A batch of 24 microscope slides, each 75 to 76 x 25 to 26 x 1.0 to 1.2 mm and about 0.05 N, has to be dipped, carried and drained together without touching. The carrier stands in a jar; measured from the jar's floor, the inside is 91 x 37 mm at 0 and 94 x 40 mm at 90.7 mm, both with 2.5 mm corners, and the rim is at 93.5 mm. A lid closes over it, with its underside 109.5 mm up at the centre. Liquid reaches 78 mm. A gloved hand grips it above the rim, pulls with up to 15 N and flicks the full load sideways at 2 g. It must sink in water when empty, and resist ethanol and xylene, at up to 85 °C. Yearly need: 50,000.

Acetal resists the solvents and, at 1.41 g/cm³, sinks. One injection moulding replaces any assembly of combs, frame and handle.

Slides stand upright in two bays of 12 at 3.2 mm pitch, which makes the rack 88 x 34 mm and leaves 1.5 mm on each side at the jar's floor. Slots are 1.5 mm wide at the combs' foot and widen upward for the core. The frame's mouth is 28.5 mm across and the rails narrow to 26.5 mm, so slides are led in. They rest on two bars, between pointed teeth.

The blade between the bays rises to 107.5 mm as the handle, 2 mm under the lid. Its finger notches begin at 94 mm, above liquid and rim. They leave a neck 11 x 2 mm. A 2 g flick of the 1.5 N load, 59 mm away, gives about 25 MPa there; acetal yields near 60 MPa at room temperature, but a hot flick needs a test.

Open sides, ends and bottom let the liquid through.

CAD program (CadQuery, mm):

```python
"""Rack."""

import cadquery as cq
from math import atan, cos, hypot, radians, sin, tan

draft_angle = 0.5
lean = tan(radians(draft_angle))
slots_a_bay, pitch = 12, 3.2
slot_wid, span, bay_len = 1.5, 26.5, 83.5  # at the combs' lower end; they widen upward by the draft
slit_wid, slit_len, slit_z = 1.1, 24, 31.5  # in the corner posts: wide enough for sound steel, too short to take a slide
mouth_wid, throat_wid = 28.5, 28
lead_in, lead_long = 0.5, 1.5  # bevels on the ribs' tops and noses
rack_len, rack_wid, frame_top = 88, 34, 60
ridge, bevel, frame_high = 0.4, 3, 5.5
comb_wid, leg_wid, nose_gap = 29, 21.5, 20.6  # the ribs reach in far enough to hold a 25 slide that lies against one side
rail_z, comb_bottom, leg_top = 34, 30.5, 27.5
window_round, window_draft, rib_bevel = 1.5, 2, 0.2
window_bottom, window_top = rail_z + bevel, frame_top - frame_high
swell_wid, swell_high, swell_z = 1.8, 9, 46
oval_wid, oval_bottom, oval_top, oval_draft, oval_round = 16.5, 6.5, 54, 8, 0.6
toe_len, toe_high, ankle_high, toe_round, ankle_round = 3, 3.5, 6, 2, 3
bar_bottom, bar_top, bar_wid, bar_taper = 0.7, 3.2, 2.6, 0.1
tooth_d, tooth_high, tooth_round = 1.6, 1.6, 0.15
handle_top, handle_wid, handle_root_wid = 107.5, 16, 19
handle_round, root_round, edge_round = 1.5, 1, 0.7
partition, neck_thick = 2.6, 2  # the blade under the combs, and between its notches
head_high, notch_high, notch_deep, notch_round, notch_taper = 6.5, 7, 2.5, 0.8, 0.1
eaves, notch_z = frame_top - bevel, handle_top - head_high - notch_high / 2
side, comb, leg, mouth, throat = (width / 2 for width in (rack_wid, comb_wid, leg_wid, mouth_wid, throat_wid))
crest_z = rail_z + bevel * (side - throat) / (side - comb)
throat_z = eaves - (eaves - window_top) * (side - throat) / (side - comb)
rib_xs = [way * (i + 1.5) * pitch for way in (-1, 1) for i in range(slots_a_bay - 1)]
post_pitch = (slots_a_bay + 1) * pitch


def mirrored(half):
    """A whole section from the points of its right half."""
    return [*half, *((-u, v) for u, v in reversed(half))]


def drafted(width, z):
    """Half of a room of the rack at height z, from its width at the combs' lower end."""
    return width / 2 + (z - comb_bottom) * lean


def bays(top):
    """The room between the end plates, up to top: drafted upward from the bars' tops, and downward beside the bars."""
    waist = drafted(bay_len, bar_top)
    return mirrored([(waist + bar_taper, 0), (waist, bar_top), (drafted(bay_len, top), top)])


def tapered(outline, length, taper):
    """A prism on a drawn outline, narrowing by the taper, or widening with sharp corners if that is negative."""
    start = outline.val()
    end = start.offset2D(-abs(length) * tan(radians(taper)), "intersection")[0]
    return cq.Workplane(obj=cq.Solid.makeLoft([start, end.translate(outline.plane.zDir * length)]))


def lofted(*sections):
    """A solid between two polygons."""
    return cq.Workplane(obj=cq.Solid.makeLoft([cq.Wire.makePolygon(points, close=True) for points in sections]))


def lower_window():
    """The opening under the front comb, widening outward."""
    opening = cq.Workplane("XZ", origin=(0, -leg, 0)).polyline(bays(comb_bottom)).close()
    rounded = opening.val().fillet2D(window_round, opening.vertices(">Z").vals())
    return tapered(opening.newObject([rounded]), side - leg, -window_draft)


def upright(between):
    """A rib or post of the back comb, between two slots whose centres lie so far apart."""
    shoulder = drafted(nose_gap, eaves)
    slope = bevel / (mouth - shoulder)
    drop = lead_long * hypot(1, slope)  # height of the top's bevel on the flank

    def flank(z):
        return between / 2 - drafted(slot_wid, z)

    def plan(z):
        """Level section, with the bevels of the nose and of the outer edge."""
        x, front = flank(z), drafted(nose_gap, z)
        half = [(x - lead_in, front), (x, front + lead_long), (x, throat), (x - rib_bevel, comb)]
        return [(u, v, z) for u, v in mirrored(half)]

    def roof(y):
        """Upright section of the room under the sloping top and its bevels."""
        top = eaves + (y - shoulder) * slope
        x = flank(top) - lead_in
        half = [(x, top), (x + frame_top * (lead_in / drop + lean), top - frame_top)]
        return [(u, y, v) for u, v in mirrored(half)]

    heel = (
        cq.Workplane("YZ")
        .polyline([(span / 2, 0), (span / 2, comb_bottom), (comb, rail_z), (side, rail_z), (side, 0)])
        .close()
        .extrude(between, both=True)
    )
    # Its sloping top and its nose are bevelled to lead a slide in, and its outer edge for the side slide
    return lofted(plan(comb_bottom), plan(frame_top)).intersect(lofted(roof(0), roof(side))).cut(heel)


def centre_blade():
    """The partition between the bays, which rises as the handle."""
    blade = (
        cq.Workplane("YZ")
        .polyline(mirrored([(leg, bar_bottom), (leg, comb_bottom), (span / 2, rail_z), (span / 2, eaves),
                            (handle_root_wid / 2, eaves), (handle_wid / 2, handle_top)]))
        .close()
        .extrude(pitch, both=True)
    )
    blade = (
        blade.edges("|X")
        .filter(lambda edge: abs(edge.Center().z - eaves) < 0.01 and abs(edge.Center().y) < handle_root_wid / 2 + 0.01)
        .fillet(root_round)
    )
    blade = blade.edges("|X and >Z").fillet(handle_round)
    thickness = (
        cq.Workplane("XZ")
        .polyline(mirrored([(neck_thick / 2 + (notch_z - z) * lean, z) for z in (0, handle_top)]))
        .close()
        .extrude(side, both=True)
    )
    blade = blade.intersect(thickness)
    blade = blade.edges("not |X").filter(lambda edge: edge.Center().z > eaves - 0.01).fillet(edge_round)
    # Under the combs it is thinned, with its draft toward the sides
    cheek = (
        cq.Workplane("XZ")
        .polyline([(partition / 2 - bar_taper, 0), (pitch, 0), (pitch, comb_bottom), (partition / 2, leg_top), (partition / 2, bar_top)])
        .close()
    )
    cheeks = tapered(cheek, side, -draft_angle).mirror("XZ", union=True)
    blade = blade.cut(cheeks).cut(cheeks.mirror("YZ"))
    # A notch in each edge
    notch = (
        cq.Workplane("YZ", origin=(0, handle_wid / 2, notch_z))
        .polyline([(-notch_deep, -notch_high / 2 + notch_taper), (notch_deep, -notch_high / 2 - notch_taper),
                   (notch_deep, notch_high / 2 + notch_taper), (-notch_deep, notch_high / 2 - notch_taper)])
        .close()
        .extrude(pitch, both=True)
        .edges("|X")
        .fillet(notch_round)
    )
    return blade.cut(notch).cut(notch.mirror("XZ"))


toe, window = side - toe_len, lower_window()
swelling = tapered(
    cq.Workplane("XZ", origin=(0, throat, 0))
    .moveTo(0, swell_z - swell_high / 2)
    .threePointArc((swell_wid / 2, swell_z), (0, swell_z + swell_high / 2))
    .threePointArc((-swell_wid / 2, swell_z), (0, swell_z - swell_high / 2))
    .close(),
    throat - comb,
    window_draft,
)
rib = upright(pitch).union(swelling).mirror("XZ", union=True)
post = upright(2 * pitch).mirror("XZ", union=True)

tip_angle = atan(tooth_d / 2 / tooth_high)
tip_z = tooth_high - tooth_round / sin(tip_angle)  # centre of the rounded point
tooth = (
    cq.Workplane("XZ")
    .moveTo(0, 0)
    .lineTo(tooth_d / 2, 0)
    .lineTo(tooth_round * cos(tip_angle), tip_z + tooth_round * sin(tip_angle))
    .tangentArcPoint((0, tip_z + tooth_round), relative=False)
    .close()
    .revolve(360, (0, 0, 0), (0, 1, 0))
)

# End view: feet, legs, side rails and the bevelled top frame
rack = (
    cq.Workplane("YZ")
    .polyline(mirrored([(toe - bar_bottom, bar_bottom), (toe, 0), (side, 0), (side, toe_high), (leg, ankle_high), (leg, leg_top), (side, rail_z),
                        (comb, window_bottom), (comb, window_top), (side, eaves), (mouth + ridge, frame_top)]))
    .close()
    .extrude(rack_len / 2, both=True)
)
rack = rack.edges("|X").filter(lambda edge: abs(edge.Center().z - toe_high) < 0.01).fillet(toe_round)
rack = rack.edges("|X").filter(lambda edge: abs(edge.Center().z - ankle_high) < 0.01).fillet(ankle_round)

# Room for the slides and the upper windows: the frame flares to its mouth, and a ramp leads in from each rail's crest
room = (
    cq.Workplane("YZ")
    .polyline(mirrored([(leg, 0), (leg, comb_bottom), (span / 2, comb_bottom), (drafted(span, rail_z), rail_z), (throat, crest_z), (comb, window_bottom),
                        (side, swell_z), (comb, window_top), (throat, throat_z), (mouth, frame_top)]))
    .close()
    .extrude(rack_len / 2, both=True)
    .intersect(cq.Workplane("XZ").polyline(bays(frame_top)).close().extrude(side, both=True))
)
rack = rack.cut(room)

# Combs: ribs with a swelling on their outer edge, and three posts
ribs = cq.Workplane("XY").pushPoints([(x, 0) for x in rib_xs]).eachpoint(lambda loc: rib.val().moved(loc))
posts = cq.Workplane("XY").rarray(post_pitch, 1, 3, 1).eachpoint(lambda loc: post.val().moved(loc))
rack = rack.union(ribs).union(posts)

# Slits core out the corner posts, next to the end plates
slit = tapered(
    cq.Workplane("XY", origin=(drafted(bay_len, slit_z) - slit_wid / 2, 0, slit_z)).rect(slit_wid, slit_len),
    frame_top - slit_z,
    -draft_angle,
)
rack = rack.cut(slit).cut(slit.mirror("YZ"))

# Front view: the frame's bevelled ends
front = (
    cq.Workplane("XZ")
    .polyline(mirrored([(rack_len / 2, 0), (rack_len / 2, eaves), (drafted(bay_len, frame_top) + ridge, frame_top)]))
    .close()
    .extrude(side, both=True)
)
rack = rack.intersect(front).union(centre_blade())

# Lower windows
rack = rack.cut(window).cut(window.mirror("XZ"))

# Openings in the end plates
oval = tapered(
    cq.Workplane("YZ", origin=(rack_len / 2, 0, (oval_bottom + oval_top) / 2)).slot2D(oval_top - oval_bottom, oval_wid, 90),
    drafted(bay_len, 0) - rack_len / 2,
    oval_draft,
)
rack = rack.cut(oval).cut(oval.mirror("YZ"))
rack = (
    rack.faces("<X or >X")
    .edges()
    .filter(lambda edge: abs(edge.Center().y) < leg - 1 and oval_bottom < edge.Center().z < oval_top)
    .fillet(oval_round)
)

# Bottom bars that the slides stand on, with a pointed tooth under each rib
bar = (
    cq.Workplane("YZ")
    .polyline([(leg - bar_wid + bar_taper, bar_bottom), (leg, bar_bottom), (leg, bar_top), (leg - bar_wid, bar_top)])
    .close()
    .extrude(rack_len / 2, both=True)
)
teeth = (
    cq.Workplane("XY", origin=(0, 0, bar_top))
    .pushPoints([(x, way * (leg - bar_wid / 2)) for x in rib_xs for way in (-1, 1)])
    .eachpoint(lambda loc: tooth.val().moved(loc))
)
rack = rack.union(bar).union(bar.mirror("XZ")).union(teeth)

result = rack
```
